The wrist of a small robot arm pitches the tool up and down. This part joins the pitch servo's horn to the box that holds the next motor. Datum: pitch axis x = y = 0; the horn's outer face z = 0, with the servo on the +z side.

- Horn: 20 mm across, 2.5 thick, four M3 threads on a 14 mm circle, a screw head in the middle.
- The servo's top ends at z = 5.4.
- Box: 50 mm square, its centre line along x at z = -0.5, its rear pads at x = 41.5. Pilot holes for 2.9 mm screws at y = ±21.6 and 20.6 mm either side of the centre line in z.
- Two tongues, 16 x 1.6 mm, stand 1.5 mm beyond the pads, 22.15 mm from the centre line, on the +y and -z sides.
- The bracket round the servo has a 24 mm radius about the pitch axis. The part swings 186° past it.
- Servo stall 2.45 N m; the weight carried gives 0.4 N m.
- One is needed a year.

Two faces at right angles must be joined stiffly: the horn's and the box's. A T-shaped print does it in one piece. It stands on its flange, so both the plate and the flange build up without overhang, apart from the horn's pocket and the holes. Stall torque bends the plate across its 50 mm width, under 1 MPa, which the layers bear. PETG is chosen because the box on the flange holds a warm motor.

The plate is 7 mm thick and centred on the box's line, so the tool's weight hardly twists it. The horn sits in a pocket 3 mm deep, which leaves 4 mm under the screws. At stall each screw pushes with 2.45 / 0.007 / 4 = 88 N, so the four holes are drilled to 3.1 mm and all share it. A 7 mm hole clears the centre screw.

The flange is 4 mm thick and starts 37.5 mm from the axis, well outside the bracket's 24 mm. Fillets of 3 mm join it to the plate on both sides. Grooves with 0.3 mm of play take the box's tongues.

The model, in CadQuery:

```python
"""Swing plate. Here z = 0 is the box's centre line, so the horn's outer face, the brief's z = 0, lies at z = 0.5."""

import cadquery as cq

M3_CLOSE = 3.1  # drilled, where a screw clocks a piece and carries its torque in shear
FIT = 0.3  # in all, where a print is pushed together
PLAY = 0.2  # a side, round a bought unit and beside what turns
LEAD_IN = 0.5
NEMA_SIDE = 42.3
STANDARD = dict(length=40.4, width=20, axis=10.1, ears=54.5, ear_t=2.5, pitch=49.5, across=10, hole=4.4, rear=29.2, top=7.5, collar=13, collar_h=1.6,
                spline=5.9, teeth=25, tip=12.9, horn=20, horn_t=2.5, horn_hub=9, horn_face=14.5, horn_circle=14, lead=25, core=1.5)
HORN_KEY_HOLE = 7  # clears the horn's centre screw
BOX_W = 50
BOX_R = 1
POST_X = 20.6
POST_Y = 21.6
TONGUE_L, TONGUE_W, TONGUE_H = 16, 1.6, 1.5  # they locate each box on what closes it
SWING_FLANGE_T, SWING_FILLET = 4, 3
SWING_T, SWING_POCKET = 7, 3
TWIST_MOTOR_X, WRIST_BOX_L, SWING_GAP = 76, 33.5, 1  # motor face, from the pitch axis; the box's depth behind it
SWING_X = TWIST_MOTOR_X - WRIST_BOX_L - SWING_GAP  # where the wrist's box meets the swing plate


def horn_holes(servo, depth, count=4):
    return (
        cq.Workplane("XY")
        .circle(HORN_KEY_HOLE / 2)
        .polarArray(servo["horn_circle"] / 2, 0, 360, count)
        .circle(M3_CLOSE / 2)
        .extrude(depth, both=True)
    )


def tongues(plane, height, play=0):
    """At the rear of the two closed walls of a stepper's box; with play, their grooves."""
    return (
        cq.Workplane(plane)
        .polarArray(NEMA_SIDE / 2 + PLAY + TONGUE_W / 2, 0, 90, 2)
        .rect(TONGUE_W + play, TONGUE_L + play)
        .extrude(height)
    )


def pocket(diameter, depth):
    """A round seat from z = 0 downward, with a lead-in."""
    r = diameter / 2
    return (
        cq.Workplane("XZ")
        .polyline([(0, 0), (r + LEAD_IN, 0), (r, -LEAD_IN), (r, -depth), (0, -depth)])
        .close()
        .revolve(360, (0, 0, 0), (0, 1, 0))
    )


flange_x = SWING_X - SWING_FLANGE_T
flange_face = cq.Plane(origin=(SWING_X, 0, 0), xDir=(0, 0, -1), normal=(1, 0, 0))

flange = (
    cq.Workplane("YZ", origin=(flange_x, 0, 0))
    .rect(BOX_W, BOX_W)
    .extrude(SWING_FLANGE_T)
    .edges("|X")
    .fillet(BOX_R)
)
swing = (
    cq.Workplane("XY")
    .moveTo(0, -BOX_W / 2)
    .lineTo(flange_x, -BOX_W / 2)
    .lineTo(flange_x, BOX_W / 2)
    .lineTo(0, BOX_W / 2)
    .threePointArc((-BOX_W / 2, 0), (0, -BOX_W / 2))
    .close()
    .extrude(SWING_T / 2, both=True)
    .union(flange)
    .edges(cq.selectors.BoxSelector((flange_x - 1, -1, -SWING_T), (flange_x + 1, 1, SWING_T)))
    .fillet(SWING_FILLET)
    .cut(pocket(STANDARD["horn"] + FIT, SWING_POCKET).translate((0, 0, SWING_T / 2)))
    .cut(horn_holes(STANDARD, SWING_T))
)
posts = (
    cq.Workplane(flange_face)
    .rarray(2 * POST_X, 2 * POST_Y, 2, 2)
    .circle(1.6)
    .extrude(-SWING_FLANGE_T)
)
swing = swing.cut(posts).cut(tongues(flange_face, -TONGUE_H - FIT, FIT))

result = swing
```
